A 150 g combat robot needs a sloped front that runs under opponents and shields its wheels. Positions are from the floor under the middle of the wheel axle.

- It bolts to a seat that slopes at 45°, rising rearward from a line on the floor 39.2 mm ahead.
- The seat has two bosses, 5 mm wide, with pilot holes for 2.2 mm screws: 29.2 mm left and right, 23.8 ahead, 15.4 up.
- The chassis' front wall is 17.5 mm ahead. Its nose, 34.6 wide, reaches 22.5 ahead.
- The tyres begin 15 mm ahead, from 43.5 to 56.5 mm out.
- A lifting grabber needs the middle 50 mm free above 19 mm.
- During a lift the front edge carries up to 2.9 N, robot and opponent together.
- The edge must skim the floor although printed parts vary by some tenths.
- One a year.

The plow has to be thin at the floor, yet hold 2.9 N on an edge 22.6 mm down the slope from its screws. The floor pushes the edge away from the seat, so the plate bends at the screws. Across the slope that is 2.05 N × 22.6 mm = 46 N mm. Even if only the 5 mm strip over each boss carried it, of which the screw's slot leaves 2.6 mm, a 1.6 mm plate would see 46 / (2 × 2.6 × 1.6² / 6) = 21 MPa. PLA bears about 50 MPa, so it suits.

It is printed solid on its sloping face. The bed makes that face smooth, and the side wings rise from it without support. The wings fold back to 18 mm ahead of the axle, in front of the tyres, and stiffen the plate.

To shield the wheels, the plow reaches 57 mm out on each side, from the floor to its top. Seen from ahead, that covers the tyres' whole width up to 22.6 mm. Wings that lean inward from 50.5 mm at the floor would cover only the inner 7 mm of each 13 mm tyre, and that no higher than 9 mm.

A stepped notch clears the nose and, above it, the grabber: 35.4 mm wide, then 50.4. The screw holes are slots that let the plate move 0.5 mm up or down the slope, so the edge, nominally 0.3 mm off the floor, is set at assembly.

The part in FreeCAD (millimetres):

```python
"""Plow. Built on its sloping face: y runs up the slope, and the wings fold back below z = 0. The origin is on the floor, 41.5 mm ahead of the axle."""

import FreeCAD as App
import Part
from FreeCAD import Vector

PLAY = 0.2
CLEAR = 2.4
NOSE_X = 17.3
FRONT_Y = -17.5
PLOW_Y, PLOW_ANGLE, PLOW_T, PLOW_GAP, PLOW_TOP = -41.5, 45, 1.6, 0.3, 22.6
PLOW_X = 57  # half-width: just past the tyres
PLOW_EDGE, PLOW_L, PLOW_CORNER = 0.8, 33.5, 2
PLOW_NOTCH, PLOW_STEP, PLOW_STEP_X = 22, 25.5, 25.2  # along the slope
PLOW_SCREW_X, PLOW_SCREW_UP = 29.2, 23.4
PLOW_SET = 0.5  # slots under the screw heads set the edge to the floor, up or down the slope
PLOW = App.Placement(Vector(0, PLOW_Y, 0), App.Rotation(Vector(1, 0, 0), PLOW_ANGLE))
SIDES = (-1, 1)


def slot(x, y):
    """Screw slot along the slope, cut down from the face."""
    r = CLEAR / 2
    low, high = y - PLOW_SET, y + PLOW_SET
    a, b = Vector(x + r, low, 0), Vector(x + r, high, 0)
    c, d = Vector(x - r, high, 0), Vector(x - r, low, 0)
    outline = Part.Wire([
        Part.LineSegment(a, b).toShape(),
        Part.Arc(b, Vector(x, high + r, 0), c).toShape(),
        Part.LineSegment(c, d).toShape(),
        Part.Arc(d, Vector(x, low - r, 0), a).toShape(),
    ])
    return Part.Face(outline).extrude(Vector(0, 0, -2 * PLOW_T))


plow = Part.makeBox(2 * PLOW_X, PLOW_L, PLOW_L, Vector(-PLOW_X, PLOW_EDGE, -PLOW_L))
corners = [
    e for e in plow.Edges
    if abs(e.CenterOfMass.y - PLOW_EDGE) < 0.01 and abs(abs(e.CenterOfMass.x) - PLOW_X) < 0.01
]
plow = plow.makeFillet(PLOW_CORNER, corners)

# Level floor and top, upright back
back = FRONT_Y - PLOW_SET
limits = Part.makeBox(4 * PLOW_X, PLOW_L, PLOW_TOP - PLOW_GAP, Vector(-2 * PLOW_X, back - PLOW_L, PLOW_GAP))
plow = plow.common(limits.transformed(PLOW.inverse().toMatrix()))

# Room behind the face, between the wings
room_x = PLOW_X - PLOW_T
room = Part.makeBox(2 * room_x, 3 * PLOW_L, PLOW_L, Vector(-room_x, -PLOW_L, -PLOW_T - PLOW_L))
plow = plow.cut(room)

# Stepped notch round the chassis' nose and the grabber
for half_width, start in [(NOSE_X + 2 * PLAY, PLOW_NOTCH), (PLOW_STEP_X, PLOW_STEP)]:
    plow = plow.cut(Part.makeBox(2 * half_width, PLOW_L, 2 * PLOW_T, Vector(-half_width, start, -2 * PLOW_T)))

for s in SIDES:
    plow = plow.cut(slot(s * PLOW_SCREW_X, PLOW_SCREW_UP))

result = plow.removeSplitter()
Part.show(result)
```
